- Carries a sheet-metal control box (480 mm wide, 130 mm deep, 1.52 mm walls) on top of a steel upright, inside the box.
- Datum: middle of the box's underside; x toward the lid, y across, z up.
- Upright: 88.9 mm square, below the box floor, with four M8 threads on a 56 mm square.
- Power supply: stands on this part, centred at (14, −20), 41 × 326 mm. Its four M4 threads are at x 1.5 and 26.5, y −155 and 115.
- Lid: inner face at x 63.5, with M4 screws at y ±150, z 7.9, which must tie the walls down.
- Load: a fitter leaning on the box's end, 300 N.
- The box is at the tail of a balanced boom, where extra weight is welcome.
- Room: 477 mm between the side walls.
- A single piece a year.

Thin sheet cannot carry this box on an 88.9 mm post. Leaning on the end puts 300 N at 196 mm from the post's edge, or 59 N m; a 116 mm strip of the box's own 1.52 mm floor would see over 1,000 MPa. A 12.7 mm plate sees 59,000 / (116 × 12.7² / 6) = 19 MPa.

Weight is wanted here, so I use steel: 116 × 440 × 12.7 mm comes to 5.1 kg, and its size trims the boom's balance.

The plate is laser cut and zinc plated, which keeps the faces under the supply free of thick paint. The four M8 holes are countersunk, because the supply stands over two of them. Four 4.5 mm holes let the supply's screws come up from below; they are drilled, being too narrow to laser through 12.7 mm of steel.

The back edge lies against the lid and is thick enough to be tapped. Two M4 holes, 12 mm deep, take the lid's screws there without a bracket.

The part in build123d (millimetres):

```python
"""Box seat. Its underside is z = 0 here; it lies on the box's floor, 1.52 above the brief's datum. x and y are the brief's."""

from build123d import *

SKIN_T = 1.52
PLATE = 12.7
CLEAR = {3: 3.4, 4: 4.5, 5: 5.5, 6: 6.6, 8: 9, 10: 11, 12: 13.5}
SUNK_HEAD = 2.24  # ISO 10642, times the thread
TAIL_SCREWS = 56
BOX_D = 130
SEAT = (116, 440)  # spreads the box's load and trims the balance
SEAT_BACK, SEAT_SCREW_Y = BOX_D / 2 - SKIN_T, (-150, 150)  # the lid is screwed to the seat's back edge, and so ties the walls down
SUPPLY_AT = (14, -20)
SUPPLY_SCREWS = (25, 270)
UP = Rot(0, 0, 0)
BACK = Rot(0, 90, 0)


def square(pitch, x=0, y=0, tall=None):
    """Four points round (x, y)."""
    return [(x + i * pitch / 2, y + j * (tall or pitch) / 2) for i in (-1, 1) for j in (-1, 1)]


def drill(points, d, on=UP, depth=None, lead=0.0):
    """Holes in the open part: right through, or to a depth below the face `on`; lead is a chamfer at that face."""
    with Locations([on * Pos(*p) for p in points]):
        if depth:
            Cylinder(d / 2, depth, align=(Align.CENTER, Align.CENTER, Align.MAX), mode=Mode.SUBTRACT)
        else:
            Cylinder(d / 2, 4000, mode=Mode.SUBTRACT)
        if lead:
            Cone(d / 2, d / 2 + lead, lead, align=(Align.CENTER, Align.CENTER, Align.MAX), mode=Mode.SUBTRACT)


with BuildPart() as seat:
    with BuildSketch():
        with Locations((SEAT_BACK - SEAT[0] / 2, 0)):
            RectangleRounded(*SEAT, 6)
    extrude(amount=PLATE)
    drill([(-PLATE / 2, y) for y in SEAT_SCREW_Y], 4, Pos(SEAT_BACK, 0, 0) * BACK, 12)
    drill(square(TAIL_SCREWS), CLEAR[8], Pos(0, 0, PLATE), PLATE, (8 * SUNK_HEAD - CLEAR[8]) / 2)
    drill(square(SUPPLY_SCREWS[0], *SUPPLY_AT, SUPPLY_SCREWS[1]), CLEAR[4])

result = seat.part
```
